Please design the see-through cover over the round screen of a small desk robot. A thumb may push on its middle with 30 N, and none of that may reach the display.

Datum is the cover's back face, with heights toward the user. It sticks to a flat ledge by a black tape ring. The ledge's opening is 34 mm across, and the recess round it is 38.3 mm across at the datum and widens outward. The display's glass lies 1.0 mm behind the datum.

A black ring is cemented in from the front. Its back is at 1.0 mm, its face at 2.0 mm and its bore is 32.8 mm. The picture is 32.4 mm across. The cover must not stand proud of the ring. It lives indoors and gets wiped. Quantity: 30,000 a year.

What settles the thickness is the 1.0 mm of air in front of the display. Take a disc held at 17 mm radius in acrylic, E about 3,000 MPa, with 30 N in the middle. At 1 mm thick it sags about 1.5 mm and touches the glass. At 1.95 mm it sags 0.2 mm, and its front still lies 0.05 mm below the ring.

So the lens is stepped. A flange 38.2 mm across and 1 mm thick rests on the ledge and passes under the ring, while the middle, 32.4 mm across, rises through the bore with 0.2 mm clear a side.

Smoked acrylic lets the picture through and injection moulds well in a polished tool. Flange and middle have 1 degree of draft. The gate sits on a flat cut 0.5 mm into the flange, so its stub stays hidden under the ring and can't foul the recess.

The model, in FreeCAD:

```python
"""Lens. Its flange bears on the shell's ledge, so no push on the face reaches the panel."""

import math

import FreeCAD as App
import Part
from FreeCAD import Vector

DRAFT = 1
GATE_ROOM = 0.5  # a gate on a face that fits is sunk by this, for its stub
VIEW_D = 32.4
LENS_T = 1.95
LENS_FLANGE_D = 38.2
LENS_FLANGE_T = 1

slope = math.tan(math.radians(DRAFT))
flange_r = LENS_FLANGE_D / 2
flange = Part.makeCone(flange_r, flange_r - LENS_FLANGE_T * slope, LENS_FLANGE_T)

# flat for the gate
flat_x = flange_r - GATE_ROOM
gate_profile = Part.makePolygon([
    Vector(flat_x, -flange_r, 0),
    Vector(flange_r + GATE_ROOM, -flange_r, 0),
    Vector(flange_r + GATE_ROOM, -flange_r, LENS_FLANGE_T),
    Vector(flat_x - LENS_FLANGE_T * slope, -flange_r, LENS_FLANGE_T),
    Vector(flat_x, -flange_r, 0),
])
flange = flange.cut(Part.Face(gate_profile).extrude(Vector(0, LENS_FLANGE_D, 0)))

view_h = LENS_T - LENS_FLANGE_T
view = Part.makeCone(
    VIEW_D / 2 + view_h * slope, VIEW_D / 2, view_h, Vector(0, 0, LENS_FLANGE_T)
)
lens = flange.fuse(view).removeSplitter()

result = lens
Part.show(result)
```
